The camera head of an inspection robot stands on an aluminium mast. This is the mast's base, which spreads its load into a bridge of 3 mm sheet.

- The mast is a box section, 80 mm across the robot and 60 mm along it, with 4 mm walls. It stands centrally.
- Four M6 nuts lie under the bridge at ±94 mm across and ±40 mm along, measured from the mast's axis.
- Two leads, 5 and 6 mm thick, rise on the axis through a rubber grommet. Its collar is 26 mm across and stands 2 mm above the bridge.
- Worst load: the 8 kg head, 450 mm above the bridge, jolted sideways or lengthwise at 3 g, which is 106 N m.
- Number: 400 a year. The part is hidden under covers.

A flat plate between welds and screws needs no shaping, so it is laser-cut from 8 mm 6061-T6. This alloy welds to the mast. It stays bare, since it is hidden.

The jolts decide the thickness. A sideways one pulls on one pair of screws with 106 N m / 0.188 m = 564 N, and these lie 54 mm outside the mast's wall. That bends the plate with 30 N m over its 104 mm width, or 27 MPa at 8 mm. A lengthwise one twists each end with 53 N m, about 25 MPa of shear. At 4 mm the bending alone would reach 110 MPa, about where 6061 yields beside a weld.

The plate is 212 × 104 mm, which leaves 12 mm beyond the screws each way, with 8 mm corner radii. The screw holes are 6.6 mm.

The central hole is 30 mm. It clears the grommet's collar, so the plate lies flat on the bridge, and the leads pass without touching a cut edge.

The model, in build123d:

```python
"""Mast foot."""

from build123d import *

BRIDGE_SCREW_X = 94
MAST_SCREW_Y = (-40, 40)
MAST_FOOT = (212, 104)
MAST_FOOT_T = 8
CLEAR = {3: 3.4, 4: 4.5, 5: 5.5, 6: 6.6, 8: 9}
BASE = (Align.CENTER, Align.CENTER, Align.MIN)
Z = Vector(0, 0, 1)
SIDES = (1, -1)


def drill(points, way, d, depth):
    with Locations(*[Plane(point, z_dir=way) for point in points]):
        Cylinder(d / 2, depth, align=BASE, mode=Mode.SUBTRACT)


with BuildPart() as foot:
    with BuildSketch():
        RectangleRounded(*MAST_FOOT, 8)
    extrude(amount=MAST_FOOT_T)
    drill([(side * BRIDGE_SCREW_X, y, 0) for side in SIDES for y in MAST_SCREW_Y], Z, CLEAR[6], MAST_FOOT_T)
    drill([(0, 0, 0)], Z, 30, MAST_FOOT_T)

result = foot.part
```
